We need the part that closes the lower end of each leg on a cabinet stand and passes the leg's load to a levelling foot.

The leg is a square tube, 40 x 40 mm with a 2 mm wall and 3 mm outer corner radii. Take its axis and its cut end as datum. The foot's M12 stem runs up the axis, through the part and into a hexagon nut that sits on the part's upper side, inside the tube. This nut is a DIN 929 weld nut, 19 mm across flats and 10 mm high, with a round pilot of 14.8 mm on its underside that centres it in the part's hole. From below, a lock nut 18 mm across flats is tightened against the part.

The cabinet weighs 193 kg and its worktop may carry 500 N. If the floor is uneven, two diagonal feet take everything, and the 500 N may stand over one of them: 193 x 9.81 / 2 + 500 = 1450 N. Floors are mopped, and nothing should stick out beyond the leg. Four per stand make 1200 a year.

The load comes up through the lock nut, 18 mm wide, and must reach tube walls 36 mm apart, so the part is a small plate in bending. It is laser cut from 4 mm S235, which welds readily to both leg and nut.

The outline is 40 x 40 mm with 3 mm corners, the same as the tube, so nothing protrudes. The central 15 mm hole takes the nut's 14.8 mm pilot with 0.1 mm all round; the thread is in the nut. A 13 mm hole would clear the M12 stem, but it is 1.8 mm too small for the pilot, so the nut would stand on its pilot and not sit on the plate. The lock nut, 18 mm wide, still bears all round the 15 mm hole.

Between the lock nut's flat and the tube wall lie 9 mm. Suppose only two opposite walls carried the 1450 N: 725 x 9 / (40 x 4² / 6) = 61 MPa, about a quarter of the 235 MPa yield strength. In 2 mm plate the same sum gives four times as much, 245 MPa, which is past yield.

After welding, the plate is powder coated together with the stand, with the thread masked so that the foot still turns.

The model, in OpenSCAD:

```openscad
// Foot plate. Its underside is at z = 0; the leg's cut end meets its top, at z = 4.

$fn = 96;

PILOT_HOLE = 15;  // for the weld nut's 14.8 pilot
TUBE = 40;
TUBE_R = 3;
PAD = 4;  // thickness of the plate

w = TUBE;
h = TUBE;
t = PAD;
r = TUBE_R;
bores = [[0, 0]];
d = PILOT_HOLE;

// Round holes through the sheet that lies at z = 0.
module holes(places, d, depth) {
    for (p = places)
        translate(p) cylinder(d = d, h = depth, center = true);
}

difference() {
    linear_extrude(t)
        offset(r) square([w - 2 * r, h - 2 * r], center = true);
    holes(bores, d, depth = 3 * t);
}
```
